Design the front shell of a spray drone's nose. It covers a camera between two lamps and keeps out mist and hose water.

Datum: the back of the base plate, on its centre; distances run forward.
- The base plate is 89.6 × 22.6 mm and 2 mm thick, and slips inside the shell's rim. Sealant closes the seam and the windows.
- Two lugs on the base take 2.2 mm tapping screws from below, 30 mm to each side and 6 mm forward.
- A lamp board, 86 × 19 mm, has its front face at 13 mm. The shell must carry it by two 2.2 mm tapping screws from behind, 19 mm to each side.
- Two lenses, 14 mm in diameter, stand on the board 34 mm to each side. Their shoulders, 16.8 mm across, bear against the shell's inside at 22 mm.
- The camera's barrel is 12 mm in diameter, on the centre.
- Sunlight, farm chemicals, 45 °C. 3,000 a year.

The shell stands in sun and spray, so it is moulded in ASA, which weathers well. At this volume a mould pays.

It is a box of 94 × 27 mm with 2 mm walls, 24 mm deep. That leaves 0.2 mm round the base plate for sealant. The front's inner face lies at 22 mm, where the lenses' shoulders meet it, so board and shell trap the lenses without screws of their own. The windows are 14.2 and 12.2 mm, 0.1 mm a side over lens and barrel; a bead of sealant closes these gaps. A recess 0.5 mm deep runs across the front.

Two posts reach back from the front to the board's face at 13 mm. Their 1.7 mm holes are 8.5 mm deep for the tapping screws. All of this draws straight out of the mould. Only the two 2.6 mm holes for the base's screws lie crosswise; both are in the lower wall, so one slide makes them. They open into the shell, so each screw gets a dab of sealant under its head. A shallow raised band runs over the middle, above and below.

The part in build123d (millimetres):

```python
"""Nose housing. z points forward and y up; the back of the base plate, the brief's datum, lies at z = 6."""

import math
from build123d import *

DRAFT = 0.7
LEAN = math.tan(math.radians(DRAFT))
NOSE_W, NOSE_H, NOSE_NECK, NOSE_FRONT, NOSE_WALL = 94, 27, 6, 30, 2
LAMP_X, LENS_D, CAMERA_D = 34, 14, 12
LAMP_BOARD, LAMP_BOARD_Z, LAMP_SCREW_X, NOSE_CROSS_SCREW = (86, 19, 1.6), 17.4, 19, (30, 12)


def bar(x0, x1, y0, y1, z0, z1, draft=DRAFT):
    """A block with its sizes at z0, narrowing toward z1."""
    with BuildPart() as block:
        with BuildSketch(Plane(((x0 + x1) / 2, (y0 + y1) / 2, z0), x_dir=(1, 0, 0), z_dir=(0, 0, z1 - z0))):
            Rectangle(x1 - x0, y1 - y0)
        extrude(amount=abs(z1 - z0), taper=draft)
    return block.part


def post(at, d, tip, root):
    """A round boss or core pin of diameter d at its tip, thickening toward its root."""
    radii = (d / 2 + abs(tip - root) * LEAN, d / 2)
    return Solid.make_cone(*(radii if tip > root else radii[::-1]), abs(tip - root), Plane((*at, min(tip, root))))


def rod(start, way, d, length):
    return Solid.make_cylinder(d / 2, length, Plane(start, z_dir=way))


def nose_section(shrink, z):
    with BuildSketch(Plane.XY.offset(z)) as section:
        RectangleRounded(NOSE_W - 2 * shrink, NOSE_H - 2 * shrink, 6.5 - shrink)
    return section.sketch


def nose_cross_holes(d, depth):
    x, z = NOSE_CROSS_SCREW
    return [rod((side * x, -NOSE_H / 2 - 1, z), (0, 1, 0), d, depth + 1) for side in (1, -1)]


def nose_windows():
    return [rod((x, 0, NOSE_FRONT - NOSE_WALL), (0, 0, 1), d + 0.2, NOSE_WALL + 1) for x, d in ((-LAMP_X, LENS_D), (0, CAMERA_D), (LAMP_X, LENS_D))]


lean, board = (NOSE_FRONT - NOSE_NECK) * LEAN, LAMP_BOARD_Z + LAMP_BOARD[2]
with BuildPart() as housing:
    loft([nose_section(0, NOSE_NECK), nose_section(lean, NOSE_FRONT - 1.4), nose_section(lean + 1.4, NOSE_FRONT)], ruled=True)
    add(bar(-21, 21, -NOSE_H / 2 - 1.3, NOSE_H / 2 + 1.3, NOSE_NECK, NOSE_FRONT - 3, 1.5))
    loft([nose_section(NOSE_WALL, NOSE_NECK), nose_section(NOSE_WALL + lean, NOSE_FRONT - NOSE_WALL)], ruled=True, mode=Mode.SUBTRACT)
    extrude(nose_section(3.2, NOSE_FRONT - 0.5), amount=1, mode=Mode.SUBTRACT)
    add([post((side * LAMP_SCREW_X, 0), 4.8, board, NOSE_FRONT - 1) for side in (1, -1)])
    add([*nose_windows(), *nose_cross_holes(2.6, 3), *(post((side * LAMP_SCREW_X, 0), 1.7, board + 8.5, board) for side in (1, -1))], mode=Mode.SUBTRACT)

result = housing.part
```
